This foot carries a 4.5 kN m rotary actuator on a test bed. Positions are from the centre of the actuator's block: x across, y along the shaft, rear positive.
- The bed has two 22 mm T-slots for M20 studs, at x = ±146, parallel to the shaft. It is 600 mm wide.
- The block's foot is 270 × 72 mm and must stand 65 mm above the bed, which puts the shaft at 200.
- The foot has M20 threads 32 deep at (±110, ±18), and two fast 16 mm pins at (±35, 0) that stand out 20 mm. Their spacing varies by up to 0.05 mm.
- Round housings, 269.4 mm in diameter and 100 mm long, overhang the foot at both ends and must not touch.
- Fixtures are held to the front face by M8 screws, 46 mm above the bed at x = ±68, 28 at ±114, and 50 and 10 at ±170.
- Loads: 4,500 N m about the shaft, 40 kN along it, and 8.5 kN down at y = −224.
- Indoor use with oil about. Twelve a year.

The foot must be flat, parallel and heavy enough to clamp hard, so it is C45 plate, milled, with pad and underside ground parallel.

The pad stands 3 mm above the 62 mm ledges, which leaves about 3 mm under the housings. The plate is 370 mm wide, so 44 mm washers at x = ±146 stay well inside its sides. Stud holes at y = −88 and 65 clear the block. Holding 40 kN by friction at 0.15 takes 67 kN per stud.

The block's screws enter from below, in counterbores 22 mm deep that sink their 20 mm heads. One pin gets a reamed hole. The other gets a slot across the shaft, 0.04 mm wider than the pin, so the spacing may vary while both pins still take thrust. The front face also has eight M8 threads.

The model, in FreeCAD:

```python
"""Base."""

import FreeCAD as App
import Part
from FreeCAD import Vector
from math import radians, sqrt, tan

EDGE = 1  # chamfer on outer edges
LEAD = 0.5  # lead-in on dowel holes
REAM_STOCK, REAM_CLEAR = 0.15, 0.6  # the drilled hole under a reamed one is so much smaller in radius, and so much deeper
DOWEL_PLAY, DOWEL_FLOAT = 0.04, 1  # the slot for the second dowel of a pair: its play across, and each way along it
BASE_W, BASE_FRONT, BASE_REAR, BASE_H = 370, -110, 155, 62
PAD_RISE = 3
STUD_X, STUD_YS, STUD_D = 146, (-88, 65), 20
FIXTURE_THREADS = [(68, 46), (114, 28), (170, 50), (170, 10)]  # x, z on the front face
FOOT_SCREW_X, FOOT_SCREW_Y, FOOT_SCREW_SINK, FOOT_HOLE_D = 110, 18, 22, 22
SHEAR_PIN_X, SHEAR_PIN_D, SHEAR_PIN_L = 35, 16, 40
STATOR_T = 72
PAD_Z = BASE_H + PAD_RISE
THREADS = {"M8": (8, 1.25, 6.8)}
FRONT = Vector(0, -1, 0)
UP = Vector(0, 0, 1)
SIDES = (1, -1)


def corners_of(x, y):
    return [(x, y), (-x, y), (-x, -y), (x, -y)]


def outline(points):
    return Part.Face(Part.makePolygon(points + points[:1]))


def chamfered_block(width, front, rear, height, edge):
    """A block on z = 0 whose chamfers meet in mitres, as a cutter leaves them."""
    def rim(u0, u1, v0, v1):
        return [(u0 + edge, v0), (u1 - edge, v0), (u1, v0 + edge), (u1, v1 - edge),
                (u1 - edge, v1), (u0 + edge, v1), (u0, v1 - edge), (u0, v0 + edge)]
    depth = rear - front
    body = outline([Vector(x, y, 0) for x, y in rim(-width / 2, width / 2, front, rear)]).extrude(Vector(0, 0, height))
    across = outline([Vector(x, -depth, z) for x, z in rim(-width / 2, width / 2, 0, height)]).extrude(Vector(0, 2 * depth, 0))
    along = outline([Vector(-width, y, z) for y, z in rim(front, rear, 0, height)]).extrude(Vector(2 * width, 0, 0))
    return body.common(across).common(along)


def drilled(side, r, depth, point=140):
    """A drilled hole down from z = 0, with the corners (radius, z) of what is cut above the drill's own bore."""
    corners = [(0, 0), *side, (r, -depth), (0, -depth - r / tan(radians(point / 2)))]
    return outline([Vector(x, 0, z) for x, z in corners]).revolve(Vector(0, 0, 0), UP, 360)


def tapped(thread, length):
    major, pitch, drill = THREADS[thread]
    r = drill / 2
    return drilled([(major / 2, 0), (major / 2, -length), (r, -length)], r, round(length + 2 * pitch))


def reamed(d, depth):
    r = d / 2
    return drilled([(r + LEAD, 0), (r, -LEAD), (r, -depth), (r - REAM_STOCK, -depth)], r - REAM_STOCK, depth + REAM_CLEAR)


def dowel_slot(d, depth):
    """A slot along x, down from z = 0, with its lead-in."""
    r = (d + DOWEL_PLAY) / 2
    side = [(r + LEAD, 0), (r, -LEAD), (r, -depth)]
    middle = outline([Vector(-DOWEL_FLOAT, y, z) for y, z in side]
                     + [Vector(-DOWEL_FLOAT, -y, z) for y, z in reversed(side)]).extrude(Vector(2 * DOWEL_FLOAT, 0, 0))
    end = outline([Vector(0, -y, z) for y, z in [(0, 0), *side, (0, -depth)]]).revolve(Vector(0, 0, 0), UP, 180)
    end = end.translated(Vector(DOWEL_FLOAT, 0, 0))
    return middle.fuse([end, end.rotated(Vector(0, 0, 0), UP, 180)]).removeSplitter()


def placed(tool, at, out):
    """The tool with its z out of the face."""
    return tool.transformed(App.Placement(at, App.Rotation(UP, out)).toMatrix())


STUDS = [(side * STUD_X, y) for y in STUD_YS for side in SIDES]
FOOT_SCREWS = corners_of(FOOT_SCREW_X, FOOT_SCREW_Y)

base = chamfered_block(BASE_W, BASE_FRONT, BASE_REAR, BASE_H, EDGE)

# The pad under the actuator's block runs out into the ledges with a cove
half = STATOR_T / 2
foot = half + PAD_RISE
cove_y, cove_z = foot - PAD_RISE / sqrt(2), PAD_Z - PAD_RISE / sqrt(2)


def on_end(y, z):
    return Vector(-BASE_W / 2, y, z)


pad = Part.Wire([
    Part.makeLine(on_end(-foot, BASE_H - EDGE), on_end(foot, BASE_H - EDGE)),
    Part.makeLine(on_end(foot, BASE_H - EDGE), on_end(foot, BASE_H)),
    Part.Arc(on_end(foot, BASE_H), on_end(cove_y, cove_z), on_end(half, PAD_Z)).toShape(),
    Part.makeLine(on_end(half, PAD_Z), on_end(-half, PAD_Z)),
    Part.Arc(on_end(-half, PAD_Z), on_end(-cove_y, cove_z), on_end(-foot, BASE_H)).toShape(),
    Part.makeLine(on_end(-foot, BASE_H), on_end(-foot, BASE_H - EDGE)),
])
base = base.fuse(Part.Face(pad).extrude(Vector(BASE_W, 0, 0))).removeSplitter()

size = sqrt(2) * EDGE
bevel = Part.makeBox(size, 2 * foot, size, Vector(-size / 2, -foot, -size / 2))
bevel = bevel.rotated(Vector(0, 0, 0), Vector(0, 1, 0), 45)
for side in SIDES:
    base = base.cut(bevel.translated(Vector(side * BASE_W / 2, 0, PAD_Z)))

# studs
for x, y in STUDS:
    base = base.cut(Part.makeCylinder((STUD_D + 2) / 2, BASE_H + 0.5, Vector(x, y, 0)))

# foot screws
for x, y in FOOT_SCREWS:
    base = base.cut(Part.makeCylinder(FOOT_HOLE_D / 2, PAD_Z + 0.8, Vector(x, y, 0)))
    base = base.cut(Part.makeCylinder(33 / 2, FOOT_SCREW_SINK, Vector(x, y, 0)))

# shear pins
# For two dowels that are fast in the other piece: a reamed hole places this one, and a slot that points at it keeps it from turning.
pin_depth = SHEAR_PIN_L / 2 + 2
base = base.cut(placed(reamed(SHEAR_PIN_D, pin_depth), Vector(SHEAR_PIN_X, 0, PAD_Z), UP))
slot_at = Vector(-SHEAR_PIN_X, 0, PAD_Z)
base = base.cut(placed(dowel_slot(SHEAR_PIN_D, pin_depth), slot_at, UP))
under_r = SHEAR_PIN_D / 2 - REAM_STOCK
base = base.cut(placed(drilled([(under_r, 0)], under_r, pin_depth + REAM_CLEAR), slot_at, UP))

# fixture threads
for x, z in FIXTURE_THREADS:
    for side in SIDES:
        base = base.cut(placed(tapped("M8", 12), Vector(side * x, BASE_FRONT, z), FRONT))

result = base.removeSplitter()
Part.show(result)
```
